- One side of the fork from which a tilting spray head hangs under a drone's arm; two face each other.
- Datum: the head's level pivot axis, at the middle of the fork; x along the arm, y across, z up; mm.
- Above: a flat rail, its underside at z = 38, with M4 threads at (±15, −11) for this side.
- A hose bush, whose head is 17 across, stands out under the rail at x = y = 0.
- The head's swivel is 42 wide between the cheeks. An M8 screw on the pivot axis, with a 30 mm washer outside, presses the cheek against it to hold the angle.
- The head weighs about 0.7 kg, centred some 180 below the pivot. Allow three times its weight sideways.
- It swings from 103 degrees one way to 85 the other.
- Constant pesticide spray.
- 1,200 a year.

The cheek has to be stiff enough to carry the head, yet give a little so the screw can press it on the swivel. A single bent sheet does both. I laser-cut 3 mm 5052-H32, which bends well, and anodise it.

It is an L: a flange under the rail and a cheek whose inner face lies at 21 mm, against the 42 mm swivel. The inside bend radius is 3 mm. The cheek is 50 mm wide and ends in a 25 mm radius round the pivot, so the 30 mm washer bears fully. The pivot hole is 8.5 mm.

Sideways, 21 N at 0.22 m is 4.6 N·m. Shared by two cheeks of 50 × 3 mm section, that gives about 31 MPa.

The flange stops 1 mm short of the middle, which leaves 2 mm between the pair, and an 18 mm round notch clears the hose bush. The screw holes lie close to the bend, which would pull them oval, so they are drilled after bending.

CAD program (build123d, mm):

```python
"""Atomiser cheek."""

import functools
from build123d import *

CLEAR = {3: 3.4, 4: 4.5, 5: 5.5, 6: 6.6}  # clearance holes, ISO 273 medium
RAIL_Z = -35
ATOMISER_AT = (0, 0, -73)
FORK_W, FORK_R, FORK_T, CHEEK_GAP = 48, 25, 3, 2
FORK_SCREWS = [(x, y) for x in (-15, 15) for y in (-11, 11)]
HOSE_NOTCH = 18
PIVOT_D = 8
CUT = Mode.SUBTRACT


def outline(points, plane=Plane.XY):
    """A polygon on a plane; a third number rounds that corner."""
    area = sum(p[0] * q[1] - p[1] * q[0] for p, q in zip(points, [*points[1:], points[0]]))
    with BuildSketch(plane) as sketch:
        Polygon(*[p[:2] for p in (points if area > 0 else points[::-1])], align=None)
        for radius in sorted({p[2] for p in points if len(p) > 2}):
            fillet([sketch.vertices().sort_by_distance((*p[:2], 0))[0] for p in points if len(p) > 2 and p[2] == radius], radius)
    return sketch.sketch


def channel(width, top, bottom, sheet):
    """Section of a sheet bent to a U that opens downward; the bends' inner radius is one thickness."""
    half = width / 2
    return [(half, bottom), (half, top, 2 * sheet), (-half, top, 2 * sheet), (-half, bottom), (sheet - half, bottom), (sheet - half, top - sheet, sheet), (half - sheet, top - sheet, sheet), (half - sheet, bottom)]


@functools.cache
def make_atomiser_cheek():
    """Two of them make the fork in which the atomiser tilts."""
    top = RAIL_Z - ATOMISER_AT[2]
    with BuildPart() as fork:
        extrude(outline(channel(FORK_W, top, -FORK_R, FORK_T), Plane.YZ), FORK_R, both=True)
        with BuildSketch(Plane.XZ):
            Circle(FORK_R)
            Rectangle(2 * FORK_R, top, align=(Align.CENTER, Align.MIN))
            Circle(PIVOT_D / 2 + 0.25, mode=CUT)
        extrude(amount=FORK_W, both=True, mode=Mode.INTERSECT)
        with Locations((0, 0, top)):
            Cylinder(HOSE_NOTCH / 2, 10, mode=CUT)
            with Locations(*FORK_SCREWS):
                Cylinder(CLEAR[4] / 2, 10, mode=CUT)
        split(bisect_by=Plane.XZ.offset(CHEEK_GAP / 2))
    return fork.part


result = make_atomiser_cheek()
```
